Hold the battery of a table-top robot on its floor, so that it slides out to the rear for exchange. The datum is the floor under the middle of the pack, with the rear at +y.

- Pack: 101 wide (x), 70 deep (y), 90 high, 0.71 kg with its fuse. It goes in and out from the rear.
- A door behind the pack, with foam on it, pushes it forward. This part must stop it in front.
- Foam pads, 3 mm thick and working at 2 mm, lie on the pack's top and front.
- On the pack's top, fuse and terminal take up everything from y = 18 rearward.
- Floor: M4 threads at (±63, 0).
- Castor cups, 24 across, stand up through the floor at (±86, -15).
- Worst load: the robot lies on its face in its case, and the pack pushes forward with 7 N.
- 30 a year.

The pack needs a bridge over it and a stop in front, with the rear left open. One piece of 1.5 mm aluminium sheet, cut and bent, gives both.

The bridge is 30 mm wide, so its rear edge at y = 15 stays ahead of the fuse. Its legs clear the pack by 0.5 mm on each side, and its top lies 2 mm above the pack, which squeezes the foam to its working thickness. The feet end at x = 70, 4 mm short of the castor cups, and have 4.5 mm holes for the M4 screws.

From the middle of the bridge a 24 mm tongue runs forward and turns down, 2 mm in front of the pack. Even if the 7 N acts at the end of this 14 mm lip, it bends it with 7 x 14/9.2 = 11 MPa. The legs take the same push along their 30 mm width, where they are stiff.

The feet are bent first, then the lip, then the legs.

CAD program (OpenSCAD, mm):

```openscad
/* Battery strap. */

$fn = 96;
eps = 0.01;

THIN = 1.52;
CLEAR = 4.5;  // clearance hole for M4
BATTERY = [101, 70, 90];
BATTERY_STRAP_W = 30;
BATTERY_FOOT = 70;
BATTERY_SCREW_X = 63;
BATTERY_LIP = [24, 14];
FOAM_FITTED = 2;

x = BATTERY[0] / 2 + 0.5 + THIN / 2;
low = THIN / 2;
high = BATTERY[2] + FOAM_FITTED + THIN / 2;
y = BATTERY[1] / 2 + FOAM_FITTED + THIN / 2;

function unit(v) = v / norm(v);
function left(v) = [-v[1], v[0]];

// One face of a bent sheet: side is 1 for the left of the path, -1 for the right.
function face(points, t, side) =
    let (
        n = len(points) - 1,
        r = 1.5 * t,
        steps = ceil($fn / 4)
    )
    [
        points[0] + side * t / 2 * left(unit(points[1] - points[0])),
        for (i = [1 : n - 1])
            let (
                u = unit(points[i] - points[i - 1]),
                v = unit(points[i + 1] - points[i]),
                centre = points[i] + r * (v - u),
                face_r = r - side * sign(cross(u, v)) * t / 2
            )
            for (k = [0 : steps])
                let (a = 90 * k / steps)
                centre + face_r * (sin(a) * u - cos(a) * v),
        points[n] + side * t / 2 * left(unit(points[n] - points[n - 1]))
    ];

// The section of a sheet whose middle runs through these points, with square bends; its inside radius is its thickness.
module bent(points, t) {
    a = face(points, t, 1);
    b = face(points, t, -1);
    polygon(concat(a, [for (i = [len(b) - 1 : -1 : 0]) b[i]]));
}

module strap() {
    difference() {
        union() {
            rotate([90, 0, 0])
                linear_extrude(BATTERY_STRAP_W, center = true)
                    bent([[-BATTERY_FOOT, low], [-x, low], [-x, high],
                          [x, high], [x, low], [BATTERY_FOOT, low]], THIN);

            // the pack slides in from the back, and lies in foam between this lip and the door
            rotate([90, 0, 90])
                linear_extrude(BATTERY_LIP[0], center = true)
                    bent([[-y, high - BATTERY_LIP[1]], [-y, high], [0, high]], THIN);
        }

        for (side = [-1, 1])
            translate([side * BATTERY_SCREW_X, 0, -eps])
                cylinder(d = CLEAR, h = THIN + 2 * eps);
    }
}

strap();
```
